The fixed core of a small outer-rotor motor carries its stator and bearings and bolts to a quadcopter's arm. 8,000 are needed a year.

- Datum: motor axis; z = 0 on the arm's face.
- Arm: four M3 screws on an 8 mm radius, 90° apart, projecting 3.5 mm.
- Two bearings, 4 x 9 x 4. The upper one's top is at z = 11.9 and the lower one's underside at z = 2.3; the 2.3 mm below stays open for the shaft's washer and screw.
- Stator: bore 11, height 6, underside at z = 5.4, bonded on. Its coils hang 1.2 mm lower, out to 22 mm diameter.
- Three 1.7 mm wires leave under the coils.
- The rotor runs 0.2 mm from the stator.
- Thrust of 17 N pushes the lower bearing upward; torque peaks at 0.28 N m.

With only 0.2 mm between rotor and stator, the bearing seats and the stator's spigot must run true to each other. That makes this a turned part, in 7075-T6 for light weight and good threads. Milling then cuts the flange into legs.

The bearings press into 8.99 mm seats from opposite ends, against a shared shoulder 1.6 mm thick, which takes the thrust from the lower one. The spigot is 10.96 across, leaving a glue gap in the stator's bore and a 1 mm wall round the upper bearing. A wider neck stops the stator at z = 5.4.

The flange is 3.5 thick, so the screws fill their threads and the coils clear it by 0.7. Its four legs are 5.4 wide, and the wires leave between them. Each thread sees about 4 N from thrust and 9 N from torque (0.28 / (4 × 0.008)).

CAD program (CadQuery, mm):

```python
"""Motor base."""

import math
import cadquery as cq

MOTOR_PCD = 16  # 16 x 16 motor mount: four M3, 16 between opposite holes
STATOR_Z = 5.4
STATOR_BORE = 11
BASE_D, BASE_T, BASE_NECK, BASE_LEG = 21.4, 3.5, 12.4, 5.4
BEARING_D = 9
BEARING_W = 4
BEARING_LAND = 7.8
BEARING_Z = (2.3, 7.9)
BASE_TOP = BEARING_Z[1] + BEARING_W

MOTOR_HOLES = [(MOTOR_PCD / 2 * math.cos(math.radians(a)), MOTOR_PCD / 2 * math.sin(math.radians(a))) for a in (45, -45, 135, -135)]


def base_outside():
    """The base's outside as (radius, z), from the top down; the stator is bonded on the spigot."""
    spigot = STATOR_BORE / 2 - 0.02
    return [(spigot - 0.3, BASE_TOP), (spigot, BASE_TOP - 0.3), (spigot, STATOR_Z), (BASE_NECK / 2, STATOR_Z), (BASE_NECK / 2, BASE_T), (BASE_D / 2, BASE_T), (BASE_D / 2, 0)]


def base_seats():
    """The lower and the upper bearing seat as (radius, z), each from its mouth."""
    seat = BEARING_D / 2 - 0.005
    return [[(seat + 0.3, mouth), (seat, mouth + way * 0.3), (seat, floor), (BEARING_LAND / 2, floor)] for mouth, floor, way in ((0, BEARING_Z[0] + BEARING_W, 1), (BASE_TOP, BEARING_Z[1], -1))]


def base_scallop():
    """The gap between two of the four legs; the wires leave through one."""
    half = [(x, x - BASE_LEG / math.sqrt(2)) for x in (6.6, 13)]
    return (
        cq.Workplane("XY")
        .polyline(half + [(x, -y) for x, y in reversed(half)])
        .close()
        .extrude(BASE_T)
        .edges("|Z")
        .edges("<X")
        .fillet(2.1)
    )


lower, upper = base_seats()
part = (
    cq.Workplane("XZ")
    .polyline(base_outside() + lower + upper[::-1])
    .close()
    .revolve(360, (0, 0), (0, 1))
)

scallop = base_scallop()
for angle in (0, 90, 180, 270):
    part = part.cut(scallop.rotate((0, 0, 0), (0, 0, 1), angle))

part = part.cut(cq.Workplane("XY").pushPoints(MOTOR_HOLES).circle(1.5).extrude(BASE_T))

result = part
```
